This is the middle of a robot's front torso, under 0.4 mm of open-knit grey cloth on 0.15 mm of glue. Origin: neck axis at table level. The cloth's outside lies 90 mm ahead at 38 mm up, 83 at 79, 59 at 118 and 40 at 166. The piece spans x = ±74 mm, where shoulder shells are bonded on, and meets a rear half at the neck's plane, which it must line up with at the top. It stands on a base at 9.5 mm, its edge in a groove 3 mm deep, held by M4 screws from below at x = ±66, 68 mm ahead. A split collar plugs 6 mm into a 70.6 mm bore whose top is at 172 mm. A 102 × 22 mm microphone board, its back centred 61 mm ahead and 93 mm up, faces forwards and 33° upwards. Its microphones are at x = ±15 and ±45, its M3 screws at ±30, and each needs a sealed way out. Make 20 a year.

Twenty double-curved shells a year don't repay a mould, and sintered PA12 builds the bosses and seats in without support. I dye it dark grey so that it doesn't show through the knit.

The skin is set 0.55 mm under the cloth's outside and is 3.5 mm thick. At each side a lap 6 mm long and 2 mm thick reaches under the shoulder shell, with 0.4 mm of play for glue. The wall is thicker where the lap starts.

Two tongues beside the neck, 132 to 160 mm up, reach 6 mm behind the neck's plane into the rear half and line up the tops.

The microphone board is screwed to two stops 1.4 mm high on a flat seat. A 2 mm foam gasket is squeezed there by 30%, so each microphone hears only through its own 5 mm port.

Each base screw enters a 10 mm high boss shaped for a flanged insert. The flange bears on the base, so tightening doesn't pull the insert out.

The part in CadQuery (millimetres):

```python
"""Chest shell."""

import math
import cadquery as cq

TORSO = [
    (3, 179, 3, 80, 3.0, 2.1),
    (10, 186.5, 10, 84.5, 3.0, 2.1),
    (21, 194.5, 21, 89, 3.0, 2.1),
    (42, 197.5, 38, 90, 3.0, 2.1),
    (70, 192.5, 55, 89, 3.0, 2.0),
    (88, 183, 66, 87, 2.9, 1.9),
    (106, 165, 79, 83, 2.7, 1.8),
    (116, 146, 90, 77.5, 2.5, 1.7),
    (120, 127, 99, 72, 2.3, 1.6),
    (123, 106, 108, 66, 2.2, 1.6),
    (127, 88, 118, 59, 2.1, 1.6),
    (134, 67, 130, 51, 2.0, 1.7),
    (143, 53, 142, 45.5, 2.0, 1.9),
    (154, 45, 154, 42, 2.0, 2.0),
    (166, 40, 166, 40, 2.0, 2.0),
    (178, 37.5, 178, 37.5, 2.0, 2.0),
]
HEM_Z, COLLAR_Z = 7, 172  # lower and upper edge of the cloth
CLOTH_T, GLUE_T, TORSO_WALL = 0.4, 0.15, 3.5
SHELL_DEPTH, SHELL_Z = CLOTH_T + GLUE_T, HEM_Z + 0.5
JOINT_X, LAP_LENGTH, LAP_WALL, LAP_PLAY, LAP_FROM = 74, 6, 2, 0.4, 21  # where chest and shoulder shells meet
PARTING = CLOTH_T
TONGUE_Z = (132, 160)
CHEST_SCREW = (66, -68)
BOSS_W = 13
BOSS_H = 10
COLLAR_SEAT = 70.6
COLLAR_D = 77
COLLAR_SKIRT = 6
BASE_T = 8
FOOT_H = 3
FOOT_SUNK = 1.5
DECK = FOOT_H - FOOT_SUNK + BASE_T  # height of its upper face
PCB_T = 1.6
FOAM_STOP = 1.4
FOAM_STOP_D = 7
MIC_Y, MIC_Z, MIC_TILT = -61, 93, 33  # the array lies along the upper chest
MIC_SCREWS, MIC_PORTS = [(-30, 0), (30, 0)], [(x, 0) for x in (-45, -15, 15, 45)]
MIC_L = 102
MIC_SEAT_W = 14
PORT_D = 5
INSERT_M3 = 4
INSERT_L = 6
FLANGED_L, FLANGE_T = 8, 0.8
FLANGED = {3: (INSERT_M3, INSERT_L, 6), 4: (5.6, FLANGED_L, 8)}  # body, length and flange of the inserts under wide holes: the mating piece bears on the flange


def flanged_hole(d, depth):
    """The room of a flanged insert, which runs up from the origin."""
    body, _, flange = FLANGED[d]
    return (
        cq.Workplane("XY").circle(body / 2).extrude(depth)
        .union(cq.Workplane("XY").circle(flange / 2).extrude(FLANGE_T))
    )


MICROPHONES = cq.Plane(
    origin=(0, MIC_Y, MIC_Z),
    xDir=(1, 0, 0),
    normal=(0, -math.cos(math.radians(MIC_TILT)), math.sin(math.radians(MIC_TILT))),
)


def faired(rows, level=()):
    """The row at any share of the way, on a smooth curve through all rows; the columns in level start and end flat."""
    steps = [math.dist(a[:3], b[:3]) for a, b in zip(rows, rows[1:])]
    rates = [[(v - u) / h for u, v in zip(a, b)] for a, b, h in zip(rows, rows[1:], steps)]
    slopes = [[0.0] * len(rows[0]) for _ in rows]
    for _ in range(40):
        for end, near in ((0, 1), (-1, -2)):
            slopes[end] = [0 if i in level else (3 * r - s) / 2 for i, (r, s) in enumerate(zip(rates[end], slopes[near]))]
        for k, (g, h) in enumerate(zip(steps, steps[1:]), 1):
            slopes[k] = [(h * (3 * p - a) + g * (3 * q - b)) / (2 * (g + h)) for p, q, a, b in zip(rates[k - 1], rates[k], slopes[k - 1], slopes[k + 1])]

    def row(share):
        if not 0 <= share <= 1:
            end = -(share > 1)
            return [v + (share + end) * sum(steps) * p * (i < 4) for i, (v, p) in enumerate(zip(rows[end], slopes[end]))]
        s, k = share * sum(steps), 0
        while k < len(steps) - 1 and s > steps[k]:
            s, k = s - steps[k], k + 1
        t, h = s / steps[k], steps[k]
        return [(1 + 2 * t) * (1 - t) ** 2 * a + t * (1 - t) ** 2 * h * p + t * t * (3 - 2 * t) * b + t * t * (t - 1) * h * q
                for a, b, p, q in zip(rows[k], rows[k + 1], slopes[k], slopes[k + 1])]
    return row


TORSO_ROW = faired(TORSO)


def oval(angle, middle, side):
    """Point of a unit superellipse, at an angle from the front; its fullness changes from the middle to the side."""
    s, c = math.sin(math.radians(angle)), math.cos(math.radians(angle))
    n = side + (middle - side) * c * c
    r = (abs(s) ** n + abs(c) ** n) ** (-1 / n)
    return r * s, r * c


def on_torso(share, angle):
    side_z, half, middle_z, depth, middle, side = TORSO_ROW(share)
    x, y = oval(angle, middle, side)
    return cq.Vector(half * x, -depth * y, middle_z + (side_z - middle_z) * x * x)


def inward(surface, share, angle):
    up, across = surface(share + 0.002, angle) - surface(share - 0.002, angle), surface(share, angle + 3) - surface(share, angle - 3)
    return up.cross(across).normalized()


def skin(surface, depth=0, sections=36, points=48):
    """The solid within a skin, or within what lies depth under it, lofted through its sections."""
    rings = []
    for k in range(sections):
        share = 0.005 + 0.99 * k / (sections - 1)
        ring = [surface(share, a) + inward(surface, share, a) * depth for a in (150 + 360 * i / points for i in range(points))]
        if k in (0, sections - 1):
            z = sum(p.z for p in ring) / points
            ring = [cq.Vector(p.x, p.y, z) for p in ring]
        edge = cq.Edge.makeSpline(ring, periodic=True, parameters=list(range(points + 1)))
        rings.append(cq.Wire.assembleEdges([edge]))
    return cq.Workplane(obj=cq.Solid.makeLoft(rings))


def slab(x0, x1, y1=-PARTING, z0=SHELL_Z, y0=-125, z1=COLLAR_Z):
    """A block of the torso's room; its front half, unless said otherwise."""
    return cq.Workplane("XY", origin=(x0, y0, z0)).box(x1 - x0, y1 - y0, z1 - z0, centered=False)


def screw_boss(place, reach, width=BOSS_W):
    x, y = place
    return (
        cq.Workplane("XY", origin=(x, y - reach / 2, DECK))
        .slot2D(reach + width, width, 90)
        .extrude(BOSS_H)
    )


def chest_half(opening, seat):
    """The middle of a half of the torso, lying at the front; the shoulder shells are bonded onto its two laps."""
    lap_depth, (low, high) = SHELL_DEPTH + TORSO_WALL + LAP_PLAY, TONGUE_Z
    laps = (
        slab(JOINT_X - 1, JOINT_X + LAP_LENGTH, -PARTING - 1, LAP_FROM + 1)
        .union(slab(20, JOINT_X - 2 * LAP_LENGTH, LAP_LENGTH, low, -PARTING - 1, high))
        .intersect(skin(on_torso, lap_depth))
    )
    inside = (
        slab(JOINT_X - LAP_LENGTH, JOINT_X + LAP_LENGTH + 1, 1, LAP_FROM)  # the wall is thicker where a lap starts
        .union(slab(19, JOINT_X - 2 * LAP_LENGTH + 1, LAP_LENGTH + 1, low - 1, -LAP_LENGTH, high + 1))
        .cut(skin(on_torso, lap_depth + LAP_WALL))
        .union(screw_boss(CHEST_SCREW, 30))
        .union(seat)
        .union(  # stock for the collar's seat
            cq.Workplane("XY", origin=(0, 0, COLLAR_Z - COLLAR_SKIRT)).circle(COLLAR_D / 2 + 5).extrude(20)
        )
    )
    return (
        skin(on_torso, SHELL_DEPTH)
        .intersect(slab(0, JOINT_X))
        .union(laps)
        .cut(skin(on_torso, SHELL_DEPTH + TORSO_WALL).cut(inside))
        .cut(opening)
        .cut(cq.Workplane("XY", origin=(0, 0, COLLAR_Z)).circle(COLLAR_SEAT / 2).extrude(-(COLLAR_SKIRT + 1)))
        .cut(flanged_hole(4, BOSS_H).translate((*CHEST_SCREW, DECK)))
        .mirror("YZ", union=True)
    )


board = cq.Workplane(MICROPHONES).workplane(offset=PCB_T)
# the array is screwed down on two stops, and its gasket seals each microphone to a port of its own
seat = (
    board.workplane(offset=FOAM_STOP)
    .placeSketch(cq.Sketch().rect(MIC_L + 1, MIC_SEAT_W + 1).vertices().fillet(2))
    .extrude(12)
    .union(board.pushPoints(MIC_SCREWS).circle(FOAM_STOP_D / 2).extrude(FOAM_STOP))
)
ports = (
    board.pushPoints(MIC_PORTS).circle(PORT_D / 2).extrude(20)
    .union(board.pushPoints(MIC_SCREWS).circle(INSERT_M3 / 2).extrude(INSERT_L + 1))
)

result = chest_half(ports, seat)
```
